This is the outer surface of the upper half of an unmanned aircraft's right outer wing panel. Foam and carbon cloth are bonded inside it later and give the stiffness.

Datum: the leading edge at the panel's root; x forward, distances outboard.

- Aerofoil 12% thick with 3% camber. The chord falls from 250 mm to 175 mm at 1,165 mm out, where the leading edge lies 25 mm further back.
- It runs from a root flange at 2 mm to a tip piece at 1,105 mm, and meets the lower skin at the chord plane.
- An aileron occupies the rear from 270 mm outward. Its hinge line runs from x -188 there to x -153 at the tip piece.
- A cover with a 24.65 mm boss plugs in at x -112, 80 mm out.
- Outdoors in sun; handled daily.
- 80 a year.

The lining carries the load, so the skin only has to give a true, tough surface at little weight. I form it from polycarbonate sheet, 0.4 mm thick when finished; it takes knocks without cracking. Sun would make it brittle in time, so it is painted grey outside, with a paint made for polycarbonate, since strong solvents craze it.

Splitting the wing at the chord plane makes each half a shallow shape that lifts straight off its tool. The edge stops 0.09 mm above that plane, to leave half of the glue line to the lower skin.

At each end 0.2 mm is left for glue, so the skin runs from 2.2 to 1,104.8 mm. A router takes out the aileron's bay, up to 0.3 mm ahead of the hinge line. Inboard of 270 mm the skin runs on to the trailing edge. The cover's 25 mm hole is the only other opening.

The part in CadQuery (millimetres):

```python
"""Right upper skin."""

import math
import cadquery as cq

HALF_SPAN = 1800
SEAM_Y = 635
ROOT_CHORD, TIP_CHORD, TIP_SWEEP, TIP_LENGTH = 250, 175, 25, 60
WING_THICK, WING_CAMBER, EDGE = 0.12, 0.03, 1.6  # of the chord; trailing edge in mm
SKIN = 0.4
GLUE = 0.1
FREE_GLUE = 0.18
FLANGE = 2
PLUG_COVER_AT = (-112, 80)
COVER_HOLE = 25
FLAP_CHORD = 50
AILERON_START = 270
OUTER_SPAN = HALF_SPAN - SEAM_Y
OUTER_END = OUTER_SPAN - TIP_LENGTH
TAPER, SWEEP = (ROOT_CHORD - TIP_CHORD) / OUTER_SPAN, TIP_SWEEP / OUTER_SPAN
HINGE_SWEEP = math.degrees(math.atan(TAPER - SWEEP))
SKIN_START = FLANGE + 2 * GLUE  # from the seam


def chord(y):
    return ROOT_CHORD - TAPER * y


def nose(y):
    return -SWEEP * y


def hinge(y):
    return nose(y) - chord(y) + FLAP_CHORD


def point(u, y, inset=0):
    """A point (x, z) of the upper surface, y from the seam; inset is measured inward."""
    def bare(u):
        half = 5 * WING_THICK * (0.2969 * u ** 0.5 - 0.126 * u - 0.3516 * u ** 2 + 0.2843 * u ** 3 - 0.1036 * u ** 4)  # NACA law
        mean = WING_CAMBER * (1 - ((u - 0.4) / (0.4 if u < 0.4 else 0.6)) ** 2)
        return nose(y) - chord(y) * u, chord(y) * (mean + half) + u * EDGE / 2

    (x, z), (x1, z1) = bare(u), bare(u + 1e-9)
    run = math.hypot(x1 - x, z1 - z)
    return x - inset * (z1 - z) / run, z + inset * (x1 - x) / run


def half(y0, y1, inset=0, skirt=1):
    """What lies between the upper surface and the chord plane, with a drafted skirt beyond that plane."""
    wires = []
    for y in (y0, y1):
        last = 1 - inset / chord(y)
        curve = [point(last * (1 - math.cos(k * math.pi / 40)), y, inset) for k in range(21)]
        wires.append(
            cq.Workplane("XZ", origin=(0, -y, 0))
            .spline(curve, parameters=list(range(len(curve))))
            .lineTo(curve[-1][0] - skirt / 10, -skirt)
            .lineTo(curve[0][0] + skirt / 10, -skirt)
            .close()
            .val()
        )
    return cq.Workplane(obj=cq.Solid.makeLoft(wires, True))


# What the router takes out of the skin: the cove of the aileron
aileron_y = (AILERON_START + OUTER_END) / 2
cove = (
    cq.Workplane("XY")
    .box(2 * FLAP_CHORD, OUTER_END - AILERON_START + 20, 80)
    .edges("|Z")
    .fillet(4)
    .translate((0.3 - FLAP_CHORD, -10, 0))
    .rotate((0, 0, 0), (0, 0, 1), HINGE_SWEEP)
    .translate((hinge(aileron_y), -aileron_y, 0))
)

y0, y1 = SKIN_START, OUTER_END - 2 * GLUE
below = cq.Workplane("XY", origin=(0, -OUTER_SPAN / 2, FREE_GLUE / 2)).rect(4 * ROOT_CHORD, 2 * OUTER_SPAN).extrude(-10)
cover_hole = cq.Workplane("XY").center(PLUG_COVER_AT[0], -PLUG_COVER_AT[1]).circle(COVER_HOLE / 2).extrude(40)

result = (
    half(y0, y1)
    .cut(half(y0 - 1, y1 + 1, SKIN, skirt=3))
    .cut(below)
    .cut(cove)
    .cut(cover_hole)
)
```
